- Connects a robot joint's output bearing to the next piece of the arm. Datum: the joint housing's mouth, z = 0, with +z inward.
- Bearing's inner ring: face at z = 6.5, a centring recess 48 across and 2.3 deep, eight M8 threads on an 84 circle, and a radial slot for a 4 mm dowel at radius 42, 22.5°.
- Shaft seal for a 130 mm surface, z = 2 to 6. The housing's bore round it is 140.
- Next piece: a round port, bore 132, face at z = -1. At z = -7 it takes twelve radial M4 screws (every 30° from 15°) and six 6 mm pins (every 60° from 30°).
- A cable tube, 15 outside and 12 inside, starts at z = 0.5 and is bonded in.
- Loads: 433 N m torque, 550 N m tilt.
- Dust, damp. 80 a year.

The flange is a disc with a skirt: the disc is screwed to the bearing, and the skirt plugs into the port. It is turned from 6061.

The disc is 7.5 thick. A pilot of 47.96 centres it, and the dowel, in a hole reamed to 3.98, only clocks it. Eight 9 mm holes pass the M8 screws; their share of the torque is 433 / (8 x 0.042) = 1.3 kN each, carried by friction.

The skirt is 131.88 across, 12 long and 9 thick, enough for the M4 threads and the pins. On the worst pin the tilt puts 2 x 550 / (6 x 0.066) = 2.8 kN, and the torque 1.1 kN square to it: 3.0 kN together. The holes are reamed through port and skirt together, with the two bare pieces screwed to each other, and to 5.98 in the skirt, so the pins sit without play and share the load. The two pieces are then marked and stay a pair: reamed apart, the six holes would not line up.

Between them a collar, 138.6 across, is the port's shoulder and shields the seal, with 0.7 mm to the housing.

The seal's 130 mm surface is hard anodised, 0.05 thick, and then polished to Ra 0.4 µm: bare 6061 is too soft for a lip in dust, which would wear a groove and let the damp in. Half of the layer grows outward, so the surface is turned to 129.95 and ends at 130. The rest is masked to keep the fits.

The tube sits in a 15.05 socket, 8 deep, on a step with a 12 mm bore.

The part in OpenSCAD (millimetres):

```openscad
// Large output flange. Turns in the lip seal; its spigot goes into the next port.

$fn = 96;

GAP = 1;  // between a housing and the link that it drives
SPIGOT_RIM = 9;
FIT = 0.02;
PORT_FIT = 0.06;
PIN_GRIP = 0.02;
HUB_Z = 6.5;
COLLAR_Z = 1.5;
PILOT = 2;
PIN_D = 4;
CABLE_TUBE_D = 15;
CABLE_TUBE_BORE = 12;
CABLE_TUBE_Z = 0.5;

band = 12;  // width of the band over the port's screws
port_r = 66;
port_screws = [4, 12];  // thread, count
port_pin = 6;  // diameter of the shear pins, one between every second pair of screws
skirt_r = 70;
seal_r = 65;
bearing_pilot = 48;
output_screws = [9, 8, 84];  // clearance hole, count, circle

low = -GAP - band;
spigot = port_r - PORT_FIT;
collar = skirt_r - 0.7;
pilot = bearing_pilot / 2 - FIT;
tube = CABLE_TUBE_D / 2 + 0.025;
eps = 0.5;

function toward(a, b, d) = a + (b - a) * d / norm(b - a);

// Corners are (radius, z); a third number chamfers that corner.
function chamfered(points) = let (n = len(points), p = [for (c = points) [c[0], c[1]]]) [
    for (k = [0 : n - 1])
        each len(points[k]) == 3
            ? [for (next = [n - 1, 1]) toward(p[k], p[(k + next) % n], points[k][2])]
            : [p[k]]
];

module body() {
    // The seal's surface, at seal_r, is drawn as finished: hard anodised 0.05 thick and polished to Ra 0.4; all else is masked
    rotate_extrude($fn = 360)
        polygon(chamfered([
            [port_r - SPIGOT_RIM, low, 0.5],
            [spigot, low, 0.8],
            [spigot, -GAP],
            [collar, -GAP],
            [collar, COLLAR_Z],
            [seal_r, COLLAR_Z],
            [seal_r, HUB_Z, 0.8],
            [pilot, HUB_Z],
            [pilot, HUB_Z + PILOT, 0.4],
            [tube, HUB_Z + PILOT, 0.3],
            [tube, CABLE_TUBE_Z],
            [CABLE_TUBE_BORE / 2, CABLE_TUBE_Z],
            [CABLE_TUBE_BORE / 2, -GAP, 0.8],
            [port_r - SPIGOT_RIM, -GAP]
        ]));
}

// A hole through the hub, on the output screws' circle.
module hub_bore(angle, d) {
    rotate([0, 0, angle])
        translate([output_screws[2] / 2, 0, -GAP - eps])
            cylinder(d = d, h = HUB_Z + GAP + 2 * eps);
}

// A radial hole through the spigot's rim.
module spigot_bore(angle, d) {
    depth = SPIGOT_RIM + 0.5;
    rotate([0, 0, angle])
        translate([port_r - depth, 0, -GAP - band / 2])
            rotate([0, 90, 0])
                cylinder(d = d, h = depth + eps);
}

difference() {
    body();

    for (k = [0 : output_screws[1] - 1])
        hub_bore(360 * k / output_screws[1], output_screws[0]);
    // Output dowel
    hub_bore(180 / output_screws[1], PIN_D - PIN_GRIP);

    // Threads and pin holes round the spigot
    for (k = [0 : port_screws[1] - 1])
        spigot_bore(360 * (k + 0.5) / port_screws[1], port_screws[0]);
    for (k = [1 : 2 : port_screws[1] - 1])
        spigot_bore(360 * k / port_screws[1], port_pin - PIN_GRIP);
}
```
